Frame and hold a 7 inch touch panel on the flat side of a service robot.

Datum: the panel's centre, on the cover's outer face.
- Panel: 181 × 108 mm, 9.5 mm thick, lying against the cover. Its visible area is 167 × 100 mm, centred. Its plug passes through the cover.
- Cover: 1.5 mm sheet with M4 threads at 102 mm to each side and 70 mm up and down.
- Room: a door hinge begins 130 mm to one side and push buttons 140 mm to the other. There is 100 mm above and below.
- Load: fingers press on the glass, and bags brush past.
- No screws or clips may bear on the glass.
- White, indoors, wiped with cleaner.
- 20 a year.

At 20 a year a mould would not pay, and a frame with a nest, a lip and bosses is awkward in sheet. I print it in white PA12 powder, which needs no supports and no paint. As printed its skin is porous and takes up dirt, so I have it vapour-smoothed to be wiped clean.

The frame is 222 × 160 mm and 12 mm deep. The front is 2.5 mm thick, but over the panel's nest only 1.7 mm, which makes the nest 10.3 mm deep. The panel is held between cover and lip without a screw of its own. A nest of 9.5 mm, exactly the panel's thickness, would leave nothing for the print's tolerance of about 0.3 mm: in a shallow nest the screws would press the lip onto the glass, and in a deep one the panel would rattle. So soft foam tape, 1.5 mm thick and 3 mm wide, goes between lip and glass. The gap there is 0.8 mm, or 0.5 to 1.1 mm with the tolerance, so the tape is always squeezed and the lip never touches the glass. The nest has 0.3 mm of play on each side. The 167 × 100 mm window leaves a lip of 7 mm at the ends and 4 mm above and below.

The rest is hollow from behind, with 2.5 mm walls round the nest and the outside. That saves powder and keeps thick sections from warping.

Four bosses of 17 mm diameter stand on the cover round 4.5 mm holes, so the screws clamp solid nylon and do not bend the front. The outer corners are rounded to 5 mm for passing bags. The front's outer edge stands 12 mm off the cover and would catch them if it were square, so it has a 2 mm radius all round.

The part in build123d (millimetres):

```python
"""Panel bezel."""

from build123d import *

CLEAR = {3: 3.4, 4: 4.5, 5: 5.5, 6: 6.6, 8: 9}  # clearance holes
BEZEL_W, BEZEL_H, BEZEL_T, BEZEL_WALL = 222, 160, 12, 2.5
PANEL_W, PANEL_H, PANEL_VIEW_W, PANEL_VIEW_H = 181, 108, 167, 100
NEST_DEEP = 10.3  # the panel's 9.5, and 0.8 for foam tape 1.5 thick, squeezed between lip and glass
BEZEL_HOLES = [(x, y) for x in (-102, 102) for y in (-70, 70)]


def holes(places, d, depth=6):
    with Locations(*places):
        Hole(d / 2, depth)


room = BEZEL_T - BEZEL_WALL
with BuildPart() as bezel:
    with BuildSketch():
        RectangleRounded(BEZEL_W, BEZEL_H, 5)
    extrude(amount=BEZEL_T)
    fillet(bezel.edges().group_by(Axis.Z)[-1], 2)  # bags brush past
    with BuildSketch():  # hollow behind, but for the panel's walled nest and four bosses
        RectangleRounded(BEZEL_W - 2 * BEZEL_WALL, BEZEL_H - 2 * BEZEL_WALL, 3)
        Rectangle(PANEL_W + 0.6 + 2 * BEZEL_WALL, PANEL_H + 0.6 + 2 * BEZEL_WALL, mode=Mode.SUBTRACT)
        with Locations(*BEZEL_HOLES):
            Circle(8.5, mode=Mode.SUBTRACT)
    extrude(amount=room, mode=Mode.SUBTRACT)
    with BuildSketch():  # the nest
        Rectangle(PANEL_W + 0.6, PANEL_H + 0.6)
    extrude(amount=NEST_DEEP, mode=Mode.SUBTRACT)
    with BuildSketch():
        RectangleRounded(PANEL_VIEW_W, PANEL_VIEW_H, 1)
    extrude(amount=BEZEL_T, mode=Mode.SUBTRACT)
    holes(BEZEL_HOLES, CLEAR[4], BEZEL_T)

result = bezel.part
```
